**Background:** A 30 kW power module has live parts close to the side walls of its earthed steel case. Each wall needs insulation.

- Datum: the case's underside and the inner face of its front panel.
- The wall is flat from 2 to 86 mm high.
- Lengthwise it is free from 43 mm, behind the fans, to 423 mm, where the rear panel begins.
- Circuit boards run from 48 to 422 mm, with their edges 2.9 mm from the wall. Their solder ends start 6 mm high.
- Heat sinks on the boards may be live. They reach 82 mm high and come within 7.4 mm of the wall.
- Up to 1,000 V, for which bare air would need 8 mm.
- Cooling air of up to 68 °C blows along the wall, and nothing may come loose in it.
- Self-extinguishing.
- Quantity: 4,000 a year.

Neither the boards, at 2.9 mm, nor the heat sinks, at 7.4 mm, keep the 8 mm of air that 1,000 V needs. Moving them inward would widen the module. A solid film on the wall takes up only 0.5 mm.

I use polycarbonate film of grade V0. At roughly 15 kV per mm, 0.5 mm stands about 7.5 kV, and the material bears 68 °C easily. An adhesive back holds it flat over its whole face, so the air cannot lift it and no screw has to pierce it.

The film is 83 mm high and lies from 2.5 to 85.5 mm, on the flat of the wall. That is 3.5 mm beyond solder ends and heat sinks; round its upper edge the sinks have 8.2 mm of air. A film 80 mm high would leave them 7.7 mm, 0.3 mm short of the 8 they need. Its length of 378 mm runs from just behind the fans to the boards' rear end.

A rectangle with 3 mm corners has no left or right, so one steel-rule die serves both walls.

The part in OpenSCAD (millimetres):

```openscad
// Wall liner, drawn lying flat: x runs up the wall, y along it.
// The origin is the middle of the glued face, 44 mm above the case's underside
// and 233 mm behind the front panel's inner face.

$fn = 96;

LINER = [292, 378, 0.5];
WALL_LINER_H = 83;

module oblong(w, h, radius) {
    offset(r = radius)
        square([w - 2 * radius, h - 2 * radius], center = true);
}

linear_extrude(height = LINER[2])
    oblong(WALL_LINER_H, LINER[1], 3);
```
